A cast robot elbow has an opening in its underside, left by the foundry core, through which spatter and dust would enter. Please design what shields it. Behind the opening stands a vertical machined strip, facing forward, with two M4 threads 24 mm apart. The strip ends 8.5 mm above the threads, under a rough ledge that stands 3 mm ahead of it. From about 10 mm above those threads the unmachined underside climbs forward at 17° and ends 92 mm ahead of the strip. The opening begins 24 mm ahead of the strip, is 46 mm long and 30 mm wide, and lies centrally before the threads. It carries no load beyond its own weight while the arm moves. 300 a year.

The only machined seat is the strip, so the cover hangs from there and reaches forward beneath the opening. That makes an angle of thin sheet: 1.5 mm DC01, laser cut, bent once and powder coated, from a plain 105 × 46 mm blank.

A 73° bend lays the long leg parallel to the 17° slope. It stays about 2.4 mm below the rough slope, so bumps in the sand-cast skin there can't lever the cover off its seat. The cover therefore shields the opening but doesn't seal it unless the gap is filled.

The ledge over the strip sets the bend's height. With the bend 0.8 mm higher, the leg would clear the ledge by only 0.2 mm. The powder coat and the bend's tolerance can use that up, and the ledge then levers the cover off its seat. Where the bend lies now, the leg clears the ledge by about 0.9 mm, and the bend starts 0.9 mm above the screw heads.

The leg is 90 mm long. It passes the opening by about 18 mm in front and by at least 7 mm at each side, so spatter from below has no straight way in. The short leg takes both M4 screws, whose heads stay clear of the bend. Their holes end 2.1 mm below it, so bending may draw them slightly oval, which their 0.5 mm of play allows.

The part in build123d (millimetres):

```python
"""Under cover, drawn with its short leg flat: x points up, y to the left and z back to the strip, which it meets at z = 1.5. The threads' row is at x = -185."""

import math
from dataclasses import dataclass
from build123d import *

CLEAR = {2.5: 2.9, 3: 3.4, 4: 4.5, 5: 5.5, 6: 6.6, 8: 9, 10: 11, 12: 13.5, 16: 18}


@dataclass(frozen=True)
class Side:
    """A side of a piece. A spot on it has the two other coordinates in the order x, y, z; a level is the coordinate along it."""

    axis: int
    sign: int

    @property
    def way(self):
        return [self.sign * (k == self.axis) for k in range(3)]

    def point(self, spot, level):
        return Vector(*spot[:self.axis], level, *spot[self.axis:])

    def plane(self, level=0, spot=(0, 0)):
        return Plane(self.point(spot, level), x_dir=(0, 1, 0) if self.axis == 0 else (1, 0, 0), z_dir=self.way)

    def seats(self, spots, level):
        return [self.plane(level, spot).location for spot in spots]

    def face(self, corners, level=0, radius=0):
        """A flat outline through corners (a, b) or (a, b, radius)."""
        shape = Face(Wire.make_polygon([self.point(c[:2], level) for c in corners]))
        for c in corners:
            if r := c[2] if len(c) > 2 else radius:
                shape = shape.fillet_2d(r, [shape.vertices().sort_by_distance(self.point(c[:2], level))[0]])
        return shape

    def disc(self, d, level=0, spot=(0, 0)):
        return Face(Wire.make_circle(d / 2, self.plane(level, spot)))


TOP = Side(2, 1)
UNDER = Side(2, -1)


def rectangle(a0, b0, a1, b1):
    return [(a0, b0), (a1, b0), (a1, b1), (a0, b1)]


@dataclass
class Sheet:
    """A laser-cut blank on z = 0, bent along lines x = constant. The stretch that holds x = base stays flat."""

    t: float
    corners: list
    holes: list = ()  # (diameter, spots)
    windows: list = ()  # (corners, radius)
    threads: list = ()  # (size, spots), drilled and tapped afterwards
    bends: list = ()  # (x, angle), upward if positive
    base: float = 0
    rounding: float = 1

    @property
    def radius(self):
        return self.t * (1 if self.t < 6 else 1.5)

    @property
    def k(self):
        return 0.38 if self.radius <= self.t else 0.43

    def allowance(self, angle):
        return math.radians(abs(angle)) * (self.radius + self.k * self.t)

    def hinge(self, x, angle):
        return Pos(x - self.allowance(angle) / 2, 0, self.t + self.radius if angle > 0 else -self.radius)

    def chain(self, x):
        place = Location()
        for at, angle in self.bends:
            if at < x:
                place = place * self.hinge(at, angle) * Rot(0, -angle, 0) * self.hinge(at, angle).inverse() * Pos(-self.allowance(angle), 0, 0)
        return place

    def folded(self, x):
        """Where the stretch that holds x lies after bending."""
        return self.chain(self.base).inverse() * self.chain(x)

    def seats(self, spots, under=False):
        return [self.folded(x) * (UNDER.plane(0, (x, y)) if under else TOP.plane(self.t, (x, y))).location for x, y in spots]

    def blank(self, tapped=True):
        cutouts = [TOP.disc(d, 0, spot) for d, spots in (*self.holes, *(self.threads if tapped else ())) for spot in spots]
        cutouts += [TOP.face(corners, 0, radius) for corners, radius in self.windows]
        shape = TOP.face(self.corners, 0, self.rounding)
        return (shape.cut(*cutouts) if cutouts else shape).faces()[0]

    def part(self):
        plate = Solid.extrude(self.blank(), (0, 0, self.t))
        limits = [-999, *(x + way * self.allowance(angle) / 2 for x, angle in self.bends for way in (-1, 1)), 999]
        with BuildPart() as part:
            for x0, x1 in zip(limits[::2], limits[1::2]):
                stretch = plate & Solid.make_box(x1 - x0, 2000, self.t + 2, Plane((x0, -1000, -1)))
                add(self.folded((x0 + x1) / 2) * stretch)
                for x, angle in self.bends:
                    if abs(x - self.allowance(angle) / 2 - x1) < 1e-6:
                        axis = Axis(self.hinge(x, angle).position, (0, -math.copysign(1, angle), 0))
                        add(self.folded(x1) * Solid.revolve(stretch.faces().sort_by(Axis.X)[-1], abs(angle), axis))
        return part.part


TAB_SCREWS = [(-26, -185), (-2, -185)]
UNDER_COVER = Sheet(1.5, rectangle(-193, -37, -88, 9), holes=[(CLEAR[4], [s[::-1] for s in TAB_SCREWS])], bends=[(-179.3, -73)], base=-186, rounding=2)  # the bend lies between the screw heads and the casting's ledge, 0.9 clear of each

result = UNDER_COVER.part()
```
